- Carries a walking toy on one of four wheels. It rolls one way and must be stopped by a fixed tooth the other way.
- Turns on a 2 mm steel axle, in a space 14.6 mm wide.
- A rubber tyre goes on it: 14 mm outside, 9.5 mm wide, with a bore that tapers, when slack, from 9.5 mm at the side next to the fixed tooth to 9.27 mm at the other. It should be stretched by about 5%.
- The tooth's tip is 6.55 mm from the axle's rest position and reaches over the first 2.4 mm of the roller's end. The tooth is 0.8 mm thick at its tip and 1.3 mm thick 0.85 mm behind it. To lock, the axle shifts 1.2 mm towards it.
- Before it locks, the tyre may roll 4 mm at most.
- Push at the tread: up to 6 N, where the tyre slips.
- Household dust, no upkeep.
- 480,000 a year.

Four millimetres of roll on a 14 mm tyre is an eleventh of a turn. A twelfth, π × 14/12 = 3.7 mm, leaves a little in hand. So one end is a ratchet with 12 teeth, 3 mm wide and 12.4 mm across. It clears the fixed tooth by 0.35 mm at rest and overlaps it by 0.85 mm when the axle has shifted.

A push of 6 N at the tread puts about 7 N on a ratchet tooth. The teeth are 1.1 mm high and 1.4 mm thick at the root, so over 2.4 mm of width the stress is near 10 MPa. Acetal takes that and runs on a steel axle without upkeep.

The rest is a 10 mm drum, 11 mm long, which stretches the tyre by 5% so that it grips without glue. Its draft narrows it to 9.7 mm at the open end, and the tyre's bore tapers with it. The ratchet's larger rim stops it at one side. Solid, the drum would shrink unevenly, so it is cored from the open end to a thin rim and a hub round the bore. The core goes on under the ratchet, to 1.5 mm from its end. If it stopped in the drum, 4 mm from that end, it would leave a solid lump there, beside walls of 1 to 1.4 mm; this would sink, and might pull the teeth and the bore out of true. Now rim, hub and end are all 1 to 1.5 mm thick. Under the teeth the rim has 1.5 mm, a little more than a tooth's root, so it bears their load too. One injection moulding does it, drawn along the axle.

CAD program (CadQuery, mm):

```python
"""Foot roller. The ratchet has a gap on +x."""

import math
import cadquery as cq

DRAFT = 0.7  # degrees
PIN_D = 2
WHEEL_W = 14
RATCHET_W = 3
RATCHET_D = 12.4
RATCHET_TEETH = 12
DRUM_D = 10
CORE_FLOOR = 1.5  # left between the core and the ratchet's end


def taper(length, draft=DRAFT):
    return abs(length) * math.tan(math.radians(draft))


def toward(angle, length=1.0):
    return length * math.cos(math.radians(angle)), length * math.sin(math.radians(angle))


def moved_inward(corners, inset):
    """The counterclockwise corners with every side moved inward by inset."""
    at = [cq.Vector(*c) for c in corners]
    sides = [(b - a).normalized() for a, b in zip(at, at[1:] + at[:1])]
    normals = [cq.Vector(-s.y, s.x) for s in sides]
    moved = []
    for k, p in enumerate(at):
        m, n = normals[k - 1], normals[k]
        q = p + (m + n) * (inset / (1 + m.dot(n)))
        moved.append((q.x, q.y))
    return moved


def turned(profile):
    """The (radius, z) profile revolved about the z axis."""
    return cq.Workplane("XZ").polyline(profile).close().revolve(360, (0, 0), (0, 1))


pitch, tip, root = 360 / RATCHET_TEETH, RATCHET_D / 2, RATCHET_D / 2 - 1.1
corners = [toward(pitch * (k + 0.5 + part), r) for k in range(RATCHET_TEETH) for part, r in ((-0.26, root), (-0.14, tip), (0.14, tip), (0.26, root))]

ratchet = (
    cq.Workplane("XY")
    .polyline(corners).close()
    .workplane(offset=RATCHET_W)
    .polyline(moved_inward(corners, taper(RATCHET_W))).close()
    .loft(ruled=True)
)

drum = turned([
    (0, RATCHET_W),
    (DRUM_D / 2, RATCHET_W),
    (DRUM_D / 2 - taper(WHEEL_W - RATCHET_W), WHEEL_W),
    (0, WHEEL_W),
])

top = WHEEL_W + 1
core_r = (DRUM_D - 2.9) / 2
hub_r = 4.3 / 2  # at WHEEL_W + 2
core = turned([
    (hub_r + taper(WHEEL_W + 2 - CORE_FLOOR), CORE_FLOOR),
    (core_r, CORE_FLOOR),
    (core_r + taper(top - CORE_FLOOR), top),
    (hub_r + taper(WHEEL_W + 2 - top), top),
])

bore_r = (PIN_D + 0.1) / 2
bore = turned([
    (0, -0.1),
    (bore_r, -0.1),
    (bore_r + taper(top + 0.1), top),
    (0, top),
])

result = ratchet.union(drum).cut(core).cut(bore)
```
